150 tow tractors a year need a cover over the top of the front bumper, which houses a scanner and a camera. People will step on it. Measures in mm: x from the centreline, y back from the bumper's face, z from the floor.

- It lies at z 315 on the bumper's face sheet and on a rib behind it.
- Outside of the face sheet: straight across to x ±250 at y 0, slanting to x ±406 at y 223, then straight back to y 328. Its corners have a 13 radius.
- The rib has M6 threads at (±36, 64) and (±66, 205), and an opening on each side between y 50 and 190.
- The hood's nose stands behind: its skin is at y 244 on the centreline and about y 265 at x ±200. Keep 5 clear.
- Load: 1,300 N on a sole 100 × 100, over an opening.
- It comes off for service.

The step over an opening sets the thickness. A 100 mm strip spans 140 mm, and with the load spread over the sole it bends with 1,300 / 4 × (140 - 50) = 29 Nm. In 3 mm sheet that is 195 MPa, under S235's 235 MPa, and the sheet beside the strip helps as well.

The front edge follows the face sheet's outside exactly, with the same 13 mm corners, so no lip stands out to catch clothing. The rear edge is a smooth curve round the hood. It passes y 236 on the centreline, nearly 8 mm clear, and y 249 at x ±200, then sweeps back to the bumper's ends. Left bare, it would meet each side there in a point of about 55°, at x ±406 and y 328, which can cut a leg or catch clothing. Both points are therefore rounded to a 5 mm radius, and the lid ends at y 323.6. The face sheet's square top corners, at y 328, would then stand out 4.4 mm behind it, so the sheet's designer is asked to round them to 5 mm too, as seen from the side.

Four 6.6 mm holes match the rib's threads; four screws free the lid. It is flat, so laser cutting finishes its form, and powder coating follows.

The part in build123d (millimetres):

```python
"""Bumper lid. z = 0 is its underside, 315 above the floor; x and y are the brief's."""

from math import radians, tan
from build123d import *

def both(*spots):
    return [(side * x, y) for x, y in spots for side in SIDES]


SIDES = (1, -1)
CLEAR = {3: 3.4, 4: 4.5, 5: 5.5, 6: 6.6, 8: 9, 10: 11, 12: 13.5, 16: 17.5}  # ISO 273 medium
HALF = 400
NOSE_HALF = 250
NOSE_ANGLE = 55
NOSE_END = 328
NOSE_T = 5
NOSE_R = 8
NOSE_SIDE = HALF + NOSE_T + 1
LID_T = 3
LID_EDGE = [(0, 236), (200, 249)]
LID_END_R = 5  # blunts the points where the rear edge meets the sides
LID_SCREWS = both((36, 64), (66, 205))


def rods(spots, d, start, end, plane=Plane.XY):
    """Cylinders square to a plane: holes when subtracted, bosses when added."""
    low = min(start, end)
    return [Solid.make_cylinder(d / 2, abs(end - start), Plane(plane.from_local_coords((u, v, low)), plane.x_dir, plane.z_dir)) for u, v in spots]


def drill(spots, d, start, end, plane=Plane.XY):
    add(rods(spots, d, start, end, plane), mode=Mode.SUBTRACT)


def nose_plan(inset, end):
    """The +x half of the bumper's plan, inset from its outside."""
    slant = radians(NOSE_ANGLE)
    corner, side = NOSE_HALF - inset * tan(slant / 2), NOSE_SIDE - inset
    return [(corner, inset), (side, inset + (side - corner) * tan(slant)), (side, end)]


half = nose_plan(0, NOSE_END)
with BuildPart() as part:
    with BuildSketch() as sketch:
        with BuildLine():
            rim = FilletPolyline(*[(-x, y) for x, y in half[::-1]], *half, radius=NOSE_R + NOSE_T)
            middle = ThreePointArc((-LID_EDGE[1][0], LID_EDGE[1][1]), *LID_EDGE)
            for end, way in ((0, -1), (1, 1)):
                TangentArc(middle @ end, rim @ end, tangent=(middle % end) * way)
        make_face()
        fillet(sketch.vertices().group_by(Axis.Y)[-1], LID_END_R)
    extrude(amount=LID_T)
    drill(LID_SCREWS, CLEAR[6], 0, LID_T)

result = part.part
```
